A flush door latch needs a housing for its handle, button and lock plate. Datum: bezel centre on the door's face, y up, z out. The door is 1.5 thick; its cut-out is 16.5 × 52.5, with an upright slot 6.5 × 64.5 through its middle for the fixings; a cover lies at z −21.5.

- Handle: 12.2 wide, top at y 21.8. Pin 2 × 16 at y 13, z −1.2; swings out 35°, and 1.5° inward past shut. The block behind it ends at z −8.5.
- Button: face down to y −22.6, pin at y −23.5, z −1.2; rocks 12°. Its two cheeks, 1.8 thick at x ±3.4, reach past the pin; their tails, up to y −15.6 at z −12.9, stop the button at rest.
- Both faces end at z 3.
- Springs, 4.5 across, stand at y 8 and −13.2, between z −12 and 0.8.
- Lock plate: 2 thick, 5.7 hole, turns at x −3.7, y 13 behind the case. The handle's finger drives it at x 3.5, from y 17 downward.
- The key's cam swings to x 7.6 at y −2.5, z −8.6 to −10.1.
- The plate takes 100 N, 23 mm from its pivot.
- Touched daily. 2,000 a year.

Pivots, stops, spring seats and bosses in one small housing point to zinc die casting, with chrome for the hands. The case is 16 × 52 mm behind a 19 × 66 bezel that hides the door's cut-out. The pocket, 13 × 46, leaves walls of about 1.6 mm and a 1.5 mm floor.

The button's pin lies under the bezel, beyond the button's face, so the whole face works as a lever. Two slots cored from behind let the cheeks reach there and leave 1.1 mm of bezel above. The pin holes run through both sides, and the door's cut-out shuts the pins in.

Two ledges on the floor stop the handle at each end of its swing. A slot in the floor passes the drive finger, and a window in the side takes the key's cam.

Behind, a 5.5 mm boss, 2.2 high, carries the lock plate with 0.2 play. A pad inside lengthens its M3 thread to 6.7 mm for the 100 N load. Two bosses at y ±29 have M3 threads for fixing from behind.

The model, in CadQuery:

```python
"""Latch case."""

import cadquery as cq

BEZEL_W, BEZEL_L, BEZEL_T = 19, 66, 3
POCKET_W = 13
POCKET_L = 46
KEY_Y = -2.5
CASE_W = 16
CASE_L = 52
CASE_BACK = -13.5
FLOOR = -12
DRAFT, CORE_DRAFT = 1, 1.5
PIN_Z = -1.2
HANDLE_PIN_Y = 13
BUTTON_PIN_Y = -23.5
LEVER_BORE = 2.1
HANDLE_STOPS = [((-5.5, KEY_Y), (3, 6), 3), ((0, 22), (2, 4), 7.4)]  # ledges on the case's floor: place, size, height
CHEEK_X = 3.4
CHEEK_SLOT = (-26.5, -15.5)
CHEEK_SLOT_W = 3.2
CHEEK_ROOF = 1.9
FINGER = (3.5, 17)
FINGER_SLOT = (7, 19.3)
FINGER_SLOT_W = 4
SPRING_YS, SPIGOT_D = (8, -13.2), 2.6
CAM_WINDOW = (-5, 2.6)
CAM_WINDOW_H = 5
BOSS_Y, BOSS_D, BOSS_H = 29, 6, 8
PIVOT = (-3.7, 13)
PIVOT_D = 5.5
PLATE_T = 2
PLATE_PLAY = 0.2
PIVOT_END = CASE_BACK - PLATE_T - PLATE_PLAY
CASE_THREADS = [(0, -BOSS_Y, -BOSS_H), (0, BOSS_Y, -BOSS_H), (*PIVOT, PIVOT_END)]


def rounded_rect(width, length, radius):
    return cq.Sketch().rect(width, length).vertices().fillet(radius)


def latch_pocket():
    return (
        cq.Workplane("XY", origin=(0, 0, BEZEL_T))
        .slot2D(POCKET_L, POCKET_W, 90)
        .extrude(FLOOR - BEZEL_T, taper=CORE_DRAFT)
    )


def cheek_slots():
    """Cored from behind, so that the button's cheeks reach under the bezel; their tails stop at the upper ends."""
    return (
        cq.Workplane("XY", origin=(0, 0, CASE_BACK))
        .pushPoints([(x, sum(CHEEK_SLOT) / 2) for x in (-CHEEK_X, CHEEK_X)])
        .rect(CHEEK_SLOT_W, CHEEK_SLOT[1] - CHEEK_SLOT[0])
        .extrude(CHEEK_ROOF - CASE_BACK, taper=CORE_DRAFT)
    )


drilled = True

case = (
    cq.Workplane("XY")
    .placeSketch(rounded_rect(BEZEL_W, BEZEL_L, 2))
    .extrude(BEZEL_T, taper=3)
    .faces(">Z")
    .edges()
    .fillet(1)
)
case = case.union(
    cq.Workplane("XY").placeSketch(rounded_rect(CASE_W, CASE_L, 2)).extrude(CASE_BACK, taper=DRAFT)
)
case = case.union(
    cq.Workplane("XY").slot2D(2 * BOSS_Y + BOSS_D, BOSS_D, 90).extrude(-BOSS_H, taper=DRAFT)
)
case = case.cut(latch_pocket())

# pad for the pivot's thread
case = case.union(
    cq.Workplane("XY", origin=(PIVOT[0] - 0.5, PIVOT[1], FLOOR))
    .placeSketch(rounded_rect(PIVOT_D + 1, PIVOT_D, 0.9))
    .extrude(3, taper=CORE_DRAFT)
)
for place, size, height in HANDLE_STOPS:
    case = case.union(
        cq.Workplane("XY", origin=(*place, FLOOR)).rect(*size).extrude(height, taper=CORE_DRAFT)
    )
case = case.union(
    cq.Workplane("XY", origin=(*PIVOT, PIVOT_END)).circle(PIVOT_D / 2).extrude(PLATE_T + PLATE_PLAY)
)
for y in SPRING_YS:
    spigot = cq.Solid.makeCone(SPIGOT_D / 2, SPIGOT_D / 3, 2, cq.Vector(0, y, FLOOR))
    case = case.union(cq.Workplane(obj=spigot))

# for the drive finger
case = case.cut(
    cq.Workplane("XY", origin=(FINGER[0], sum(FINGER_SLOT) / 2, CASE_BACK))
    .rect(FINGER_SLOT_W, FINGER_SLOT[1] - FINGER_SLOT[0])
    .extrude(FLOOR - CASE_BACK)
)
case = case.cut(cheek_slots())

# takes the key's cam
case = case.cut(
    cq.Workplane("XY", origin=(CASE_W / 2, sum(CAM_WINDOW) / 2, CASE_BACK))
    .rect(6, CAM_WINDOW[1] - CAM_WINDOW[0])
    .extrude(CAM_WINDOW_H, taper=DRAFT)
)

if drilled:
    # the door's cut-out shuts the pins in
    case = case.cut(
        cq.Workplane("YZ")
        .pushPoints([(HANDLE_PIN_Y, PIN_Z), (BUTTON_PIN_Y, PIN_Z)])
        .circle(LEVER_BORE / 2)
        .extrude(CASE_W / 2, both=True)
    )
    for place in CASE_THREADS:
        thread = cq.Workplane("XY", origin=place)
        case = case.cut(thread.circle(3 / 2).extrude(BOSS_H - 0.5))
        case = case.cut(thread.circle(2.5 / 2).extrude(BOSS_H + 1))

result = case
```
